- Keeps a battery in its dock on an underwater vehicle; opened on the quay with wet, cold hands and no tool.
- The battery is a cylinder 62 mm across that slides out along its axis. Its outer end is flat but for a 1.5 mm chamfer, with a valve 17 mm across in the middle that must stay free.
- Beside it stands a pillar, 14 mm wide, its top level with the battery's end and its centre 40.3 mm from the battery's axis. The pillar can take an M4 thread.
- The battery weighs 0.5 kg. Jerked at 87 m/s², it pushes outward with about 45 N.
- Salt water. Each vehicle has two batteries: 120 a year.

Pillar and battery end are level, so a flat finger that swings across both is enough. A knurled M4 thumb screw is its pivot and its clamp: half a turn frees it, and it stays on the vehicle.

The finger is 14 mm wide, like the pillar, with round ends, and reaches 24 mm from the pivot. That laps the battery by nearly 15 mm and still leaves about 8 mm to the valve.

It is laser-cut from 2.28 mm 5052 sheet, which stands salt water well, then tumbled to take the edges off for bare hands, and anodised. The weakest section is at the 4.5 mm hole, where 9.5 mm of width is left. Even with all 45 N at the tip it sees 45 · 24 / 8.2 = 131 MPa, against a yield of about 195 MPa.

CAD program (FreeCAD, mm):

```python
"""Latch."""

import FreeCAD as App
import Part
from FreeCAD import Vector

CLEAR = {2.2: 2.6, 2.9: 3.3, 3: 3.4, 3.9: 4.5, 4: 4.5, 5: 5.5, 8: 9, 10: 10.2}  # clearance holes
LATCH_REACH = 17
LATCH_T = 2.28


def link(a, b, width):
    """Round-ended bar from one spot to the next."""
    r = width / 2
    along = (b - a).normalize()
    side = Vector(-along.y, along.x, 0) * r
    return Part.Face(Part.Wire([
        Part.LineSegment(a - side, b - side).toShape(),
        Part.Arc(b - side, b + along * r, b + side).toShape(),
        Part.LineSegment(b + side, a + side).toShape(),
        Part.Arc(a + side, a - along * r, a - side).toShape(),
    ]))


def bore(shape, seats, d, depth):
    """Holes that go down from their seats."""
    for seat in seats:
        shape = shape.cut(Part.makeCylinder(d / 2, depth, seat, Vector(0, 0, -1)))
    return shape


def make_latch():
    """Swings over the battery's end, and is clamped by a thumb screw."""
    latch = link(Vector(0, 0, 0), Vector(LATCH_REACH, 0, 0), 14).extrude(Vector(0, 0, LATCH_T))
    return bore(latch, [Vector(0, 0, LATCH_T)], CLEAR[4], LATCH_T)


result = make_latch()
Part.show(result)
```
